- Job: joins a 38 kg servo motor to its machine and carries the front bearing and shaft seal.
- Datum: mounting face, z = 0, rearward positive; shaft axis.
- Machine: pilot 130 j6, 3.5 high; four 14 mm clearance holes on a 215 circle and four M10 threads on 165, all on the diagonals. Nothing else may stand out of the face.
- Housing: end face at z = 17, bore 165, sealed joint. Four M6 threads at x = ±57.5, y = ±78; a 4 mm dowel at (44, -77) stands out 4 mm.
- Steel bearing sleeve: diameter 88.12, z = 11.5 to 35. It must stay tight when hot, and its bore must stay round.
- Shaft seal: 52 x 7, from z = 3.
- Coil heads begin at z = 28, beyond radius 55.
- Loads: 1.9 kN radial at z = 24.5; 52 Nm.
- The repair shop must be able to pull it off.
- 3,000 a year, coolant splash.

Pockets, bosses and two hole patterns on one flange would be a lot of milling, so the shield is die-cast in A380 and only its seats, faces and holes are machined.

The flange is 192 mm square with its corners cut by 20 mm; 6 mm of metal remains outside each 14 mm hole. Pockets from the front keep the walls even. Those for the M6 screws are 11 mm deep, so washer and head, 7.6 mm together, stay below the mounting face.

The sleeve's seat is bored to 88 mm, which gives 0.12 mm of shrink; the shield is heated to 160 °C to take it. The seat grips only behind z = 20. Nearer the stiff web it is undercut by 0.2 mm, since the web would squeeze the sleeve's bore.

The spigot is 8 mm long with an O-ring groove and ends 3 mm short of the coil heads. Four blind M5 threads in the pilot's recess take a puller.

The part in build123d (millimetres):

```python
"""Front shield."""

import math
from functools import cache
from build123d import *

STOCK = 0.6  # machining stock on the die castings
PLAY = 0.08
LEAD = 0.6  # lead-in chamfers
PITCH = {2.5: 0.45, 3: 0.5, 4: 0.7, 5: 0.8, 6: 1, 8: 1.25, 10: 1.5}
CORE_DRILL = {2.5: 2.05, 3: 2.5, 4: 3.3, 5: 4.2, 6: 5, 8: 6.8, 10: 8.5}
CLEAR_DRILL = {2.5: 2.9, 3: 3.4, 4: 4.5, 5: 5.5, 6: 6.6}
DRILL_POINT = 140
GLAND = {2: (1.5, 2.7), 1.5: (1.25, 2)}  # O-ring cord: groove's depth under the bore, its width
FLANGE, FLANGE_T, FLANGE_CORNER = 192, 17, 20
AXIS = FLANGE / 2
PILOT_D, PILOT_H, PILOT_RIM = 130, 3.5, 3.5
BOLT_CIRCLE, BOLT_HOLE = 215, 14
THREAD_CIRCLE, FLANGE_THREAD, FLANGE_RUN_OUT = 165, 12, 2.3
RECESS_D, RECESS_AT = 115, 5.5
CHUCK_PAD_R, CHUCK_PAD_W = 60.5, 19
RING_POCKET_R, RING_POCKET_DEPTH = (66, 85), 13
RIB_W, EJECTOR_R, EJECTOR_D = 4, 75, 8
DIAGONAL_BOSS = ((48, 46.5), (69, 50))  # the edge of the boss round an M10 hole
SCREW_POCKET, SCREW_POCKET_DEPTH = ((66, 89), (27.5, 89), (66, 61)), 11
RIM_CORE = (90, 4.6, 57)  # slots in the flange's back, under the housing: distance, width, length
CORNER_CORES, CORE_PIN_D, CORE_DEPTH = ((88, 73), (73, 88), (66.3, 66.3), (51.5, 51.5)), 4.6, 13  # like the slots, they keep the casting's walls even
TIE_X, TIE_Y = 57.5, 78
TIE_SCREWS = [(sx * TIE_X, sy * TIE_Y) for sy in (1, -1) for sx in (1, -1)]
SPARE_HOLES = [(y, x) for x, y in TIE_SCREWS]  # a second hole in each corner, left empty
SEAL_D = 52
SEAL_W = 7
SEAL_AT = 3
SEAL_HUB_D, SEAL_LIP_D = 58, 50
FRONT_WEB_AT, FRONT_HUB_D, FRONT_HUB_END = 11.5, 95, 35
SLEEVE_D = 88
SLEEVE_RELIEF, SLEEVE_GRIP_AT = 0.2, 20  # the seat is undercut beside the stiff web, which would close the sleeve's bore
SPIGOT_L, SPIGOT_WALL, SPIGOT_CORD = 8, 5, 2  # length, wall, O-ring's cord
PULLER_CIRCLE, PULLER_THREAD, PULLER_BOSS_END = 100, 9, 20  # four blind M5 holes, by which the shield is drawn off its bearing
DOWEL_SPOT = (44, -77)
DOWEL_HOLE, DOWEL_HOLE_DEPTH = 4.3, 4.5
STATOR_D = 165


def tan(degrees):
    return math.tan(math.radians(degrees))


def polar(radius, degrees):
    return radius * math.cos(math.radians(degrees)), radius * math.sin(math.radians(degrees))


def circle_of(diameter, angles):
    return [polar(diameter / 2, a) for a in angles]


def turned_by(point, degrees):
    x, y = polar(1, degrees)
    return (point[0] * x - point[1] * y, point[0] * y + point[1] * x, *point[2:])


AXES, DIAGONALS = (0, 90, 180, 270), (45, 135, 225, 315)


def outline(points, plane=Plane.XY):
    """A sketch through the points; a third number rounds that corner."""
    if sum(a[0] * b[1] - b[0] * a[1] for a, b in zip(points, [*points[1:], points[0]])) < 0:
        points = points[::-1]
    with BuildSketch(plane) as sketch:
        Polygon(*[p[:2] for p in points], align=None)
        for radius in sorted({p[2] for p in points if len(p) > 2}):
            corners = [p[:2] for p in points if p[2:] == (radius,)]
            fillet([v for v in sketch.vertices() if any(math.dist((v.X, v.Y), c) < 1e-4 for c in corners)], radius)
    return sketch.sketch


def section(points):
    """Half a section through the axis, to be revolved."""
    return outline(points, Plane.XZ)


def band(inner, outer, start, end):
    return [(inner, start), (outer, start), (outer, end), (inner, end)]


def gland(bore, cord, middle):
    """An O-ring's groove in a spigot that enters this bore."""
    depth, width = GLAND[cord]
    return band(bore / 2 - depth, bore / 2 + 1, middle - width / 2, middle + width / 2)


def drill_depth(size, thread):
    return thread + 2 * PITCH[size]


def blind(diameter, depth):
    """The outline that a drill leaves under z = 0."""
    return [(diameter / 2, -depth), (0, -depth - diameter / 2 / tan(DRILL_POINT / 2))]


@cache
def drilled(diameter, depth):
    with BuildPart() as hole:
        revolve(section([(0, 1), (diameter / 2, 1), *blind(diameter, depth)]), Axis.Z)
    return hole.part


@cache
def tapped(size, thread, depth=None):
    """A tapped hole under z = 0, with the core drill's hole beyond its thread."""
    core = CORE_DRILL[size]
    with BuildPart() as hole:
        revolve(section([(0, 1), (size / 2, 1), (size / 2, -thread), (core / 2, -thread), *blind(core, depth or drill_depth(size, thread))]), Axis.Z)
    return hole.part


def on_face(points, z, front=False):
    """Places on a face square to the axis, each looking out of the metal."""
    return [Pos(x, y, z) * Rot(180 if front else 0, 0, 0) for x, y in points]


UP = (Align.CENTER, Align.CENTER, Align.MIN)


@cache
def flange_pockets():
    """The ring pocket and the screw pocket of one eighth of the flange, and their mirror images."""
    (x0, y0), (x1, y1) = DIAGONAL_BOSS
    (inner, outer), depth, slope = RING_POCKET_R, RING_POCKET_DEPTH + STOCK, (y1 - y0) / (x1 - x0)
    lean, mouth = depth * tan(3), Plane.XY.offset(-STOCK)
    corner, tip, heel = SCREW_POCKET
    with BuildPart() as pockets:
        revolve(section([(inner, -STOCK), (outer, -STOCK), (outer - lean, RING_POCKET_DEPTH), (inner + lean, RING_POCKET_DEPTH)]), Axis.Z, 45)
        extrude(outline([(0, RIB_W / 2), (AXIS, RIB_W / 2), (AXIS, y0 + slope * (AXIS - x0)), (0, y0 - slope * x0)], mouth), depth, taper=3, mode=Mode.INTERSECT)
        with Locations((EJECTOR_R, 0, -STOCK)):
            Cone(EJECTOR_D / 2, EJECTOR_D / 2 + lean, depth, align=UP, mode=Mode.SUBTRACT)
        fillet([edge for edge in pockets.edges() if edge.bounding_box().size.Z > depth / 2], 1.8)
        fillet(pockets.edges().group_by(Axis.Z)[-1], 1)
        extrude(outline([(*corner, 3), (*tip, 3), (*heel, 8.5)], mouth), SCREW_POCKET_DEPTH + STOCK, taper=3)
        fillet(pockets.edges().filter_by_position(Axis.Z, SCREW_POCKET_DEPTH - 0.01, SCREW_POCKET_DEPTH + 0.01), 1)
        mirror(about=Plane.XZ)
    return pockets.part


FRONT_SPIGOT_END = FLANGE_T + SPIGOT_L
FRONT_GLAND_AT = FLANGE_T + SPIGOT_L / 2 - 0.5
SEAL_END = SEAL_AT + SEAL_W
FRONT_PARTING = FLANGE_T + STOCK
SPIGOT_R = (STATOR_D - PLAY) / 2
FRONT_SHIELD_BACK = [(SPIGOT_R - LEAD, FRONT_SPIGOT_END), (SPIGOT_R, FRONT_SPIGOT_END - 2 * LEAD), (SPIGOT_R, FLANGE_T)]
FRONT_SHIELD_SEAT = [
    (SLEEVE_D / 2 + LEAD, FRONT_HUB_END), (SLEEVE_D / 2, FRONT_HUB_END - LEAD), (SLEEVE_D / 2, SLEEVE_GRIP_AT),
    (SLEEVE_D / 2 + SLEEVE_RELIEF, SLEEVE_GRIP_AT - 2 * LEAD), (SLEEVE_D / 2 + SLEEVE_RELIEF, FRONT_WEB_AT)]
FRONT_SHIELD_PILOT = [(PILOT_D / 2 - LEAD, -PILOT_H), (PILOT_D / 2, LEAD - PILOT_H), (PILOT_D / 2, 0)]
FRONT_SHIELD_SEAL = [(SEAL_D / 2 + LEAD, SEAL_AT), (SEAL_D / 2, SEAL_AT + LEAD), (SEAL_D / 2, SEAL_END), (SEAL_LIP_D / 2, SEAL_END), (SEAL_LIP_D / 2, FRONT_WEB_AT + 1)]


@cache
def flange_cores():
    distance, width, length = RIM_CORE
    with BuildPart() as cores:
        with BuildSketch(Plane.XY.offset(FRONT_PARTING)):
            with PolarLocations(distance, 4):
                SlotOverall(length, width, rotation=90)
            with PolarLocations(0, 4), Locations(*CORNER_CORES):
                Circle(CORE_PIN_D / 2)
        extrude(amount=-CORE_DEPTH, taper=3)
    return cores.part


@cache
def front_shield_casting():
    half, back = FLANGE / 2, FRONT_PARTING
    rim, floor, hub, seat = PILOT_D / 2 - PILOT_RIM, RECESS_D / 2, FRONT_HUB_D / 2, SLEEVE_D / 2 - STOCK
    hub_end, spigot_end, pilot_end = FRONT_HUB_END + STOCK, FRONT_SPIGOT_END + STOCK, -PILOT_H - STOCK
    with BuildPart() as casting:
        corners = [turned_by((*p, 4), a) for a in AXES for p in ((half, half - FLANGE_CORNER), (half - FLANGE_CORNER, half))]
        extrude(outline(corners, Plane.XY.offset(back)), back + STOCK, dir=(0, 0, -1), taper=1.5)
        chamfer(casting.edges().group_by(Axis.Z)[0], STOCK + LEAD)
        Cylinder(floor + 5.5, 4 * FLANGE_T, mode=Mode.SUBTRACT)
        with PolarLocations(0, 4):
            add(flange_pockets(), mode=Mode.SUBTRACT)
        # pilot, recess, seal hub and bearing hub
        revolve(section([
            (PILOT_D / 2 + STOCK, -STOCK), (PILOT_D / 2 + STOCK - 0.1, pilot_end), (rim + 0.3, pilot_end), (floor, RECESS_AT, 1.5),
            (SEAL_HUB_D / 2 + 2, RECESS_AT, 1.5), (SEAL_HUB_D / 2 - 0.4, SEAL_AT - STOCK), (SEAL_D / 2 - STOCK, SEAL_AT - STOCK),
            (SEAL_LIP_D / 2 - STOCK, FRONT_WEB_AT + STOCK), (seat - 0.8, FRONT_WEB_AT + STOCK), (seat, hub_end), (hub, hub_end), (hub + 1, RECESS_AT + 4.5, 2),
            (floor + 3.8, RECESS_AT + 4.5, 2), (floor + 4.4, back), (PILOT_D / 2, back)]), Axis.Z)
        # spigot
        revolve(section([(SPIGOT_R - SPIGOT_WALL - 0.5, back), (SPIGOT_R + STOCK + 0.2, back), (SPIGOT_R + STOCK, spigot_end), (SPIGOT_R - SPIGOT_WALL, spigot_end)]), Axis.Z)
        # bosses for the puller's threads, and ribs
        with Locations(*on_face(circle_of(PULLER_CIRCLE, AXES), RECESS_AT + 2)):
            Cone(5.2, 4.6, PULLER_BOSS_END - RECESS_AT - 2, align=UP)
        for angle in AXES:
            rib = [(hub - 2, RECESS_AT + 2), (floor + 6, RECESS_AT + 2), (floor + 6, back - 1), (SPIGOT_R - 3, back - 1), (SPIGOT_R - 3, spigot_end - 3), (hub - 2, spigot_end - 1)]
            add(drafted_rib(rib, RIB_W + 0.6, 1.5).rotate(Axis.Z, angle))
        # three pads for the chuck
        with PolarLocations(0, 3, start_angle=30):
            add(chuck_pad(), mode=Mode.SUBTRACT)
        # cored holes
        with Locations(*on_face(circle_of(BOLT_CIRCLE, DIAGONALS), -STOCK)):
            Cone(BOLT_HOLE / 2 - 0.4, BOLT_HOLE / 2 - 1.1, back + STOCK, align=UP, mode=Mode.SUBTRACT)
        with Locations(*on_face(circle_of(THREAD_CIRCLE, DIAGONALS), -STOCK)):
            Cone(3.95, 3.35, FLANGE_THREAD + 2, align=UP, mode=Mode.SUBTRACT)
        with Locations(*on_face(circle_of(PULLER_CIRCLE, AXES), RECESS_AT)):
            Cone(1.9, 1.45, PULLER_THREAD, align=UP, mode=Mode.SUBTRACT)
        add(flange_cores(), mode=Mode.SUBTRACT)
    return casting.part


def drafted_rib(points, thickness, draft):
    """A rib in the XZ plane that thins toward +Z."""
    low, high = min(p[1] for p in points), max(p[1] for p in points)
    tip = thickness / 2 - (high - low) * tan(draft)
    with BuildPart() as rib:
        extrude(section(points), thickness, both=True)
        extrude(outline([(-thickness / 2, low), (thickness / 2, low), (tip, high), (-tip, high)], Plane.YZ), FLANGE, mode=Mode.INTERSECT)
    return rib.part


def chuck_pad():
    with BuildPart() as pad:
        with BuildSketch(Plane.XY.offset(-PILOT_H)):
            Circle(CHUCK_PAD_R + 0.3)
            with Locations((CHUCK_PAD_R, 0)):
                Rectangle(16, CHUCK_PAD_W + 0.6, mode=Mode.INTERSECT)
        extrude(amount=PILOT_H + RECESS_AT, taper=3)
    return pad.part


with BuildPart() as shield:
    add(front_shield_casting())
    far, inside = FLANGE, SPIGOT_R - SPIGOT_WALL - 2
    # turned from the rear: hub's end, sleeve's seat, spigot, back face, groove
    revolve(section([(0, FRONT_HUB_END), (inside, FRONT_HUB_END), (inside, FRONT_SPIGOT_END), *FRONT_SHIELD_BACK, (far, FLANGE_T), (far, far), (0, far)]), Axis.Z, mode=Mode.SUBTRACT)
    revolve(section([(0, FRONT_HUB_END), *FRONT_SHIELD_SEAT, (0, FRONT_WEB_AT)]), Axis.Z, mode=Mode.SUBTRACT)
    revolve(section(gland(STATOR_D, SPIGOT_CORD, FRONT_GLAND_AT)), Axis.Z, mode=Mode.SUBTRACT)
    # turned from the front: pilot, mounting face, seal seat
    revolve(section([(0, -PILOT_H), *FRONT_SHIELD_PILOT, (far, 0), (far, -far), (0, -far)]), Axis.Z, mode=Mode.SUBTRACT)
    revolve(section([(0, 0), (SEAL_HUB_D / 2 + 3, 0), (SEAL_HUB_D / 2 + 3, SEAL_AT), *FRONT_SHIELD_SEAL, (0, FRONT_WEB_AT + 1)]), Axis.Z, mode=Mode.SUBTRACT)
    with Locations(*circle_of(BOLT_CIRCLE, DIAGONALS)):
        Hole(BOLT_HOLE / 2)
    with Locations(*TIE_SCREWS, *SPARE_HOLES):
        Hole(CLEAR_DRILL[6] / 2)
    with Locations(*on_face(circle_of(THREAD_CIRCLE, DIAGONALS), 0, front=True)):
        add(tapped(10, FLANGE_THREAD, FLANGE_THREAD + FLANGE_RUN_OUT), mode=Mode.SUBTRACT)
    with Locations(*on_face(circle_of(PULLER_CIRCLE, AXES), RECESS_AT, front=True)):
        add(tapped(5, PULLER_THREAD), mode=Mode.SUBTRACT)
    with Locations((*DOWEL_SPOT, FLANGE_T)):
        add(drilled(DOWEL_HOLE, DOWEL_HOLE_DEPTH), mode=Mode.SUBTRACT)

result = shield.part
```
